- Houses a small frameless motor on the back of a robot's last reducer. One per arm, 120 a year.
- Datum: the reducer's rear face, counting backward. It has a spigot of 25 mm diameter, 1 mm high, and four M2 threads on a 32 mm circle.
- Stator: 25 mm outside, from 8.5 to 24.5 mm, with windings 2.5 mm beyond each end. Air gap 0.3 mm.
- Rotor bearing 8 x 16 x 5, from 28 to 33 mm. Its outer ring has to slide against a wave washer that needs 1 mm behind it.
- A brake of 26 mm diameter follows at 35.5 mm. It is centred on a 16 mm spigot and held by three M2 screws on 21.5 mm.
- The wrist around it is bored to 36 mm for the first 6 mm, then 35 mm. The motor's wires, up to 3 mm across together, leave the can sideways and run back outside it.
- 7,500 rpm, 0.1 N m.

An air gap of 0.3 mm decides how this is made. Flange face, stator bore and bearing seat are turned in one chucking, so the rotor runs true in the stator. 6061 cuts well and takes the stator's heat to the reducer.

The stator bore, 25.05 mm, also fits over the reducer's spigot. It ends in a ledge at 24.5 mm that places the stack. The bearing seat is 16.03 mm and 1 mm longer than the bearing, for the washer, with a lip behind.

The body is 28 mm outside. The wall is then 1.5 mm, the wires have 3.5 mm to the wrist's bore, and the heads of the M2 screws clear it by 0.1 mm. The flange is 35.8 x 2 mm.

A 3 mm hole beside the rear windings lets the wires out. The end wall is 7.5 mm thick, so the three brake threads stay blind, and a 1 mm spigot centres the brake.

The part in OpenSCAD (millimetres):

```openscad
// J6 motor can, in the reducer's frame: the rear face that the brief counts from lies at z = -6, and backward is -z.

$fn = 96;
eps = 0.01;

SLIP = 0.04;  // a spigot is this much under its bore
GLUE_GAP = 0.05;
RETAINER = 0.03;  // play of the bearing's outer ring, which slides in its seat: no compound here
PITCH = 0.4;  // of an M2 thread

// The reducer
rear = [36, -6];  // diameter, z
hub_z = -7;  // the input's end
hub_grip = 2;
back_pcd = 32;
DIAGONALS = [45, 135, 225, 315];
m = 2;  // all screws here
back_grip = 2;
gear_spigot = 25;  // centres a motor can

// The drive
stack = 16;
overhang = 2.5;
bearing = [8, 16, 5];
can_od = 28;
brake_pcd = 21.5;
LEAD_HOLE = 3;
CAN_SPIGOT = 1;
WAVE_ROOM = 1;

stack_front = hub_z - hub_grip - m - 1 - overhang;
bearing_front = stack_front - stack - overhang - 1;
bearing_back = bearing_front - bearing[2];
can_end = bearing_back - 2.5;
encoder_back = can_end - 16;

// Brake screws, through end cap, encoder and brake
brake_length = 25;
brake_grip = can_end - (encoder_back - 5);
thread = brake_length - brake_grip + 1.5 * PITCH + 0.1;
drilled = thread + 1.5 * PITCH + 0.2;

// The can's half section
mouth = rear[1];
rim = stack_front - stack;
stator = (gear_spigot + GLUE_GAP) / 2;
seat = (bearing[1] + RETAINER) / 2;
floor_z = bearing_back - WAVE_ROOM;
lip = bearing[1] / 2 - 1.5;
spigot = (bearing[1] - SLIP) / 2;
end = can_end - CAN_SPIGOT;
flange = rear[0] / 2 - 0.1;

outside = [
    [spigot, end, 0.3],
    [spigot, can_end],
    [can_od / 2, can_end, 0.4],
    [can_od / 2, mouth - back_grip],
    [flange, mouth - back_grip],
    [flange, mouth, 0.3]
];
inside = [
    [stator, mouth, 0.3],
    [stator, rim],
    [stator - 0.8, rim],
    [stator - 0.8, bearing_front],
    [seat, bearing_front, 0.3],
    [seat, floor_z],
    [lip, floor_z],
    [lip, end]
];

function xy(p) = [p[0], p[1]];
function toward(p, q, d) = p + d * (q - p) / norm(q - p);

// (radius, z) corners; a third number chamfers that corner.
function section(profile) = let (n = len(profile)) [
    for (i = [0 : n - 1])
        let (
            p = profile[i],
            before = xy(profile[(i + n - 1) % n]),
            after = xy(profile[(i + 1) % n])
        )
        each len(p) > 2
            ? [toward(xy(p), before, p[2]), toward(xy(p), after, p[2])]
            : [xy(p)]
];

module back_holes() {
    for (a = DIAGONALS)
        rotate([0, 0, a])
            translate([back_pcd / 2, 0, mouth - back_grip - eps])
                cylinder(h = back_grip + 2 * eps, r = m / 2 + 0.1);
}

module tapped() {
    for (a = [60, 180, 300])
        rotate([0, 0, a])
            translate([brake_pcd / 2, 0, can_end - eps]) {
                cylinder(h = thread + eps, r = m / 2);
                cylinder(h = drilled + eps, r = (m - PITCH) / 2);
            }
}

module lead_hole() {
    depth = (can_od - gear_spigot) / 2 + 1.2;
    // Turned half a facet, so that no edge of the hole touches the rim above it.
    translate([can_od / 2 - depth, 0, bearing_front + LEAD_HOLE / 2 + 0.5])
        rotate([0, 90, 0])
            rotate([0, 0, 180 / $fn])
                cylinder(h = depth + 1, d = LEAD_HOLE);
}

difference() {
    rotate_extrude()
        polygon(section(concat(outside, inside)));
    back_holes();
    tapped();
    lead_hole();
}
```
